- Sits between a drone motor and its 22-inch propeller and centres one on the other; 400 a year.
- Motor: flat top face 25 mm across, four M3 threads on an 18 mm circle, central boss 5.9 mm across and 3 mm high.
- Propeller: hub 28 mm across and 7 mm thick, 6 mm bore, four screw holes on the same circle.
- A 2 mm clamping plate lies on the hub. Four long screws pass through everything into the motor, and a central M3 screw holds the plate down.
- The hub's underside must stand 10 to 15 mm above the motor's face, to keep neighbouring blade tips well apart when the arms are folded.
- Peak torque 1.2 N m, thrust 47 N, up to 5,150 rpm, in rain.

At 5,150 rpm the propeller must run true, so every centring face should come from one axis. The adapter is turned from 6061 bar, drilled in a jig and anodised.

Below, a 6 mm bore, 3.5 mm deep, fits over the motor's boss. Above, a 5.95 mm pilot enters the propeller. The seat lies 11 mm above the motor, which keeps the folded tips apart with little extra height.

The base is 24 mm across, inside the motor's flat face. Near the top it flares to 30 mm, so the whole 28 mm hub is supported. The four screws pass through 3.4 mm holes; if they alone took the torque, each would see 1.2/(4 × 0.009) = 33 N.

The pilot stops 0.5 mm below the top of the hub, so the clamping plate presses on the propeller and not on the pilot. It has an M3 thread, 7.5 mm deep, for the central screw.

The part in CadQuery (millimetres):

```python
"""Propeller adapter."""

import math
import cadquery as cq

M3_CLEAR = 3.4
ADAPTER_H, ADAPTER_D, ADAPTER_SEAT_D, PROP_BOLTS, PILOT_D = 11, 24, 30, 18, 6
HUB_H = 7


def circle_of(diameter, angles):
    return [(diameter / 2 * math.cos(math.radians(a)), diameter / 2 * math.sin(math.radians(a))) for a in angles]


PROP_HOLES = circle_of(PROP_BOLTS, (45, 135, 225, 315))


def adapter_profile():
    """Height and radius, from the motor's seat to the top of the pilot."""
    r, seat, pilot, top = ADAPTER_D / 2, ADAPTER_SEAT_D / 2, (PILOT_D - 0.05) / 2, ADAPTER_H + HUB_H - 0.5
    return [(0, PILOT_D / 2), (0, r - 0.3), (0.3, r), (ADAPTER_H - 5, r), (ADAPTER_H - 2, seat), (ADAPTER_H - 0.3, seat), (ADAPTER_H, seat - 0.3), (ADAPTER_H, pilot),
            (top - 0.4, pilot), (top, pilot - 0.4), (top, 1.5), (ADAPTER_H - 1, 1.5), (ADAPTER_H - 1, 1.25), (3.5, 1.25), (3.5, PILOT_D / 2)]


adapter = (
    cq.Workplane("XZ")
    .polyline([(r, z) for z, r in adapter_profile()])
    .close()
    .revolve(360, (0, 0, 0), (0, 1, 0))
    .copyWorkplane(cq.Workplane("XY"))
    .pushPoints(PROP_HOLES)
    .circle(M3_CLEAR / 2)
    .cutBlind(ADAPTER_H)
)

result = adapter
```
